A motor swings a leg through a toothed sector. If the limit switches fail, something solid must catch the sector at each end of its travel.

- Mounting: an 8 mm steel carrier plate with a 12 mm hole, parallel to the hip axis and 75 mm from it.
- The sector is 20 mm thick and runs 6 to 26 mm from the plate. At the end of travel its flat flank must be held 9 mm from the hole's axis.
- The drive's peak torque is 305 N m about the hip axis.
- A 1.5 mm sheet guard lies 28 mm from the plate and is fixed here by an M6 × 12 screw.
- Yearly need: 800.

At a radius of 75 mm, 305 N m press with 4.1 kN, centred 16 mm from the plate. The flank's 9 mm distance sets the outside at 18 mm diameter. That gives 4,070 × 16 / 573 = 114 MPa at the root, comfortable for S355 under a steady push.

A catch at full speed is harder, for the spinning motor has up to 14 J to give up. Once it yields right through, the root resists with 18³ / 6 × 355 / 16 = 21.6 kN. Less the drive's own 4.1 kN, that leaves 17.5 kN, which uses up 14 J in 0.8 mm. So the stop holds, but it may stay bent. The blow also passes through the worm gearbox, which holds the leg at rest. After such a hit, stops, sector, pinion and gearbox must be checked before anyone uses the machine again.

It is turned from bar. A spigot of 11.9 mm, 6 mm long, places it in the 12 mm hole. The spigot could not carry the load itself: it would see nearly 400 MPa. So the piece is welded in, and the weld round the 18 mm shoulder takes the bending. A 5 mm fillet is stronger than the body and stays 1 mm short of the sector.

The body is 28 mm long, so its free end is also the seat for the guard and no separate spacer is needed. The M6 thread there is 14 mm deep. Its drilled hole ends 11 mm short of the plate, which leaves the root solid.

The part in build123d (millimetres):

```python
"""Stop sleeve. Welded into the carrier; its free end carries the guard."""

from collections import namedtuple
from build123d import *

Bore = namedtuple("Bore", "at along d depth kind", defaults=["clear"])  # kind: clear, tap or ream
Z = Vector(0, 0, 1)
PITCH = {3: 0.5, 4: 0.7, 5: 0.8, 6: 1, 8: 1.25, 12: 1.75, 16: 2}
LEAD_IN = 0.5
STOP_D = 18
STOP_LENGTH = 28
STOP_SPIGOT_D = 12
STOP_SPIGOT = 6
STOP_THREAD = 14


def outline(corners, plane=Plane.XY):
    """A face through corners (u, v); a corner (u, v, radius) is rounded."""
    with BuildSketch(plane) as face:
        Polygon(*(corner[:2] for corner in corners), align=None)
        for u, v, *radius in corners:
            if radius:
                fillet(face.vertices().sort_by_distance((u, v, 0))[0], radius[0])
    return face.sketch


def turned(profile):
    """Half of a round piece's section, from corners (diameter, z)."""
    return outline([(d / 2, z, *radius) for d, z, *radius in profile], Plane.XZ)


def rod(d, start, way, length, mode=Mode.ADD):
    with Locations(Plane(Vector(start), z_dir=way)):
        Cylinder(d / 2, length, align=(Align.CENTER, Align.CENTER, Align.MIN), mode=mode)


def drill(holes):
    """Threads stand at their major diameter, and the tap drill goes three pitches deeper; a reamed hole has a lead-in."""
    for hole in holes:
        rod(hole.d, hole.at, hole.along, hole.depth, Mode.SUBTRACT)
        if hole.kind == "tap":
            rod(round(hole.d - PITCH[hole.d] + 0.01, 1), hole.at, hole.along, hole.depth + 3 * PITCH[hole.d], Mode.SUBTRACT)
        if hole.kind == "ream":
            with Locations(Plane(Vector(hole.at), z_dir=hole.along)):
                Cone(hole.d / 2 + LEAD_IN, hole.d / 2 - LEAD_IN, 2 * LEAD_IN, align=(Align.CENTER, Align.CENTER, Align.MIN), mode=Mode.SUBTRACT)


def stop_profile():
    spigot, e = STOP_SPIGOT_D - 0.1, LEAD_IN
    return [(0, -STOP_SPIGOT), (spigot - 2 * e, -STOP_SPIGOT), (spigot, e - STOP_SPIGOT), (spigot, 0), (STOP_D, 0), (STOP_D, STOP_LENGTH - e), (STOP_D - 2 * e, STOP_LENGTH), (0, STOP_LENGTH)]


with BuildPart() as sleeve:
    revolve(turned(stop_profile()), Axis.Z)
    drill([Bore((0, 0, STOP_LENGTH), -Z, 6, STOP_THREAD, "tap")])

result = sleeve.part
```
